Rear cover of a servo joint motor, by which the motor also hangs on its bracket.

- Datum: motor axis, z = 0 on the circuit board's top face.
- Bracket: four M3 screws from behind, on a 20 mm square; it lies flat on the cover.
- Base: 47 mm recess with its ledge at z −1, M2 threads at (±21.5, 0), and a 2 mm dowel at (21, −5) standing 2 mm above the ledge.
- Board: 1 mm thick, 43.4 mm round, cut off at x ±18.7 and y −16.4, with a tongue 14.3 mm wide out to y −18.7. It has 3.6 mm holes on the M3 screws' axes; the base's floor lies below them at z −5.5.
- Board parts reach z 1.9, none within 3 mm of the M3 screws' axes. An address switch, 5.4 × 6.7 mm and 2.5 tall, at (0, 8.5), is set from outside.
- A hot chip at (−3.5, −0.5), top at z 0.8, carries a soft 2 mm pad that wants about 0.3 mm of squeeze.
- Plugs enter from −y; the socket's mouth is 18.1 mm from the axis.
- Loads: 3.3 N m of tilt, 0.4 N m of twist.
- Rear face no higher than z 6. Yearly need: 1,500.

The cover carries the whole motor and takes heat from a chip, so it is aluminium 6061-T6, turned from bar and then milled.

The pad sets the ceiling: at z 2.5 it leaves 1.7 mm over the chip. A 1 mm roof puts the rear face at z 3.5. One millimetre is too thin for M3 threads, so four 6 mm bosses hang from the roof and give 3 mm of thread under a 0.2 mm countersink, ending 0.3 mm above the board. A longer screw passes through the board's hole, but may enter no more than 8.5 mm from the rear face, 0.5 mm short of the base's floor.

The switch is as tall as the ceiling, so its top lies in a 6 × 7.5 mm window. A notch 16.5 mm wide, cut back to 18.2 mm from the axis, lets the plugs in. The M2 heads sink into counterbores 2.1 mm deep, so that the bracket lies flat. The spigot centres the cover and the dowel sets its angle.

Spread round the bosses' circle, the tilt bends the roof at about 125 MPa. The window raises that locally, so a load test is due.

CAD program (build123d, mm):

```python
"""Cover."""

from build123d import *

BODY_D = 49
COVER_H = 3.5
SEAM_BREAK = 0.15
LEAD_IN = 0.3
MOUTH = 0.2  # chamfer at tapped and reamed holes
ROOM_D, ROOM_W, ROOM_FRONT, ROOM_CORNER = 44, 38, 16.7, 1.7  # the board's room in base and cover
SPIGOT_D, SPIGOT_H, SPIGOT_PLAY = 47, 1, 0.04
SCREW_CLEAR = 2.2
DOWEL_AT = (21, -5)
DOWEL_D = 2
DOWEL_PLAY, DOWEL_ROOM = 0.03, 2.3  # bonded in the base, sliding in the cover
DOWEL_DRILL, REAM_RUNOUT = 1.8, 0.5
NOTCH_W, NOTCH_BACK, NOTCH_CORNER = 16.5, 18.2, 2
COVER_CHAMFER = 0.6
ROOF_T = 1
PORT_W = 15
MOUNT_THREAD, MOUNT_SQUARE = 3, 20  # rear face: 4 x M3 on a 20 square, tapped through
BOSS_D, BOSS_H = 6, 2.2
COVER_SCREW_SPAN, COUNTERBORE_D, COUNTERBORE_DEPTH = 43, 4.1, 2.1
WINDOW_W, WINDOW_L, WINDOW_CORNER, SWITCH_Y = 6, 7.5, 0.6, 8.5
BODY_R = BODY_D / 2
CEILING_H = COVER_H - ROOF_T
CORNERS = [(1, 1), (-1, 1), (-1, -1), (1, -1)]
MOUNTS = [(sx * MOUNT_SQUARE / 2, sy * MOUNT_SQUARE / 2) for sx, sy in CORNERS]
COVER_SCREWS = [(side * COVER_SCREW_SPAN / 2, 0) for side in (1, -1)]
HANGING = (Align.CENTER, Align.CENTER, Align.MAX)


def at_height(points, z):
    return [(x, y, z) for x, y in points]


def half_section(*points):
    """The half section of a turned piece, as (radius, height) points."""
    with BuildSketch(Plane.XZ) as section:
        with BuildLine():
            Polyline(*points, close=True)
        make_face()
    return section.sketch


def room_outline(clear=0):
    """The board's room: a circle with flats at the cover screws and behind the notch."""
    with BuildSketch() as room:
        Circle(ROOM_D / 2 - clear)
        with Locations((0, clear - ROOM_FRONT)):
            Rectangle(ROOM_W - 2 * clear, BODY_D, align=(Align.CENTER, Align.MIN), mode=Mode.INTERSECT)
    return room.sketch


def cover_pocket():
    """The room in the cover, with the port for the board's tongue and the serial plug."""
    outline = room_outline()
    with BuildSketch() as pocket:
        add(outline)
        fillet(pocket.vertices(), ROOM_CORNER)
        Rectangle(PORT_W, NOTCH_BACK + 3, align=(Align.CENTER, Align.MAX))
    return pocket.sketch


def cover_notch():
    with BuildSketch() as notch:
        with Locations((0, -NOTCH_BACK)):
            RectangleRounded(NOTCH_W, BODY_R + 5 - NOTCH_BACK, NOTCH_CORNER, align=(Align.CENTER, Align.MAX))
    return notch.sketch


def switch_window():
    with BuildSketch() as window:
        with Locations((0, SWITCH_Y)):
            RectangleRounded(WINDOW_W, WINDOW_L, WINDOW_CORNER)
    return window.sketch


spigot = (SPIGOT_D - SPIGOT_PLAY) / 2
section = half_section((0, -SPIGOT_H), (spigot - LEAD_IN, -SPIGOT_H), (spigot, LEAD_IN - SPIGOT_H), (spigot, 0),
                       (BODY_R - SEAM_BREAK, 0), (BODY_R, SEAM_BREAK), (BODY_R, COVER_H), (0, COVER_H))
notch, pocket, window = cover_notch(), cover_pocket(), switch_window()
with BuildPart() as cover:
    revolve(section, Axis.Z)
    extrude(notch, COVER_H, both=True, mode=Mode.SUBTRACT)
    chamfer(cover.faces().sort_by(Axis.Z)[-1].edges(), COVER_CHAMFER)
    extrude(pocket, CEILING_H, both=True, mode=Mode.SUBTRACT)
    with Locations(*at_height(MOUNTS, CEILING_H)):
        Cylinder(BOSS_D / 2, BOSS_H, align=HANGING)
    extrude(window, COVER_H, mode=Mode.SUBTRACT)
    with Locations(*at_height(MOUNTS, COVER_H)):
        CounterSinkHole(MOUNT_THREAD / 2, MOUNT_THREAD / 2 + MOUTH, counter_sink_angle=90)
    with Locations(*at_height(COVER_SCREWS, COVER_H)):
        CounterBoreHole(SCREW_CLEAR / 2, COUNTERBORE_D / 2, COUNTERBORE_DEPTH)
    with Locations(Location((*DOWEL_AT, -SPIGOT_H), (180, 0, 0))):
        CounterSinkHole((DOWEL_D + DOWEL_PLAY) / 2, DOWEL_D / 2 + MOUTH, DOWEL_ROOM, 90)
        Hole(DOWEL_DRILL / 2, DOWEL_ROOM + REAM_RUNOUT)

result = cover.part
```
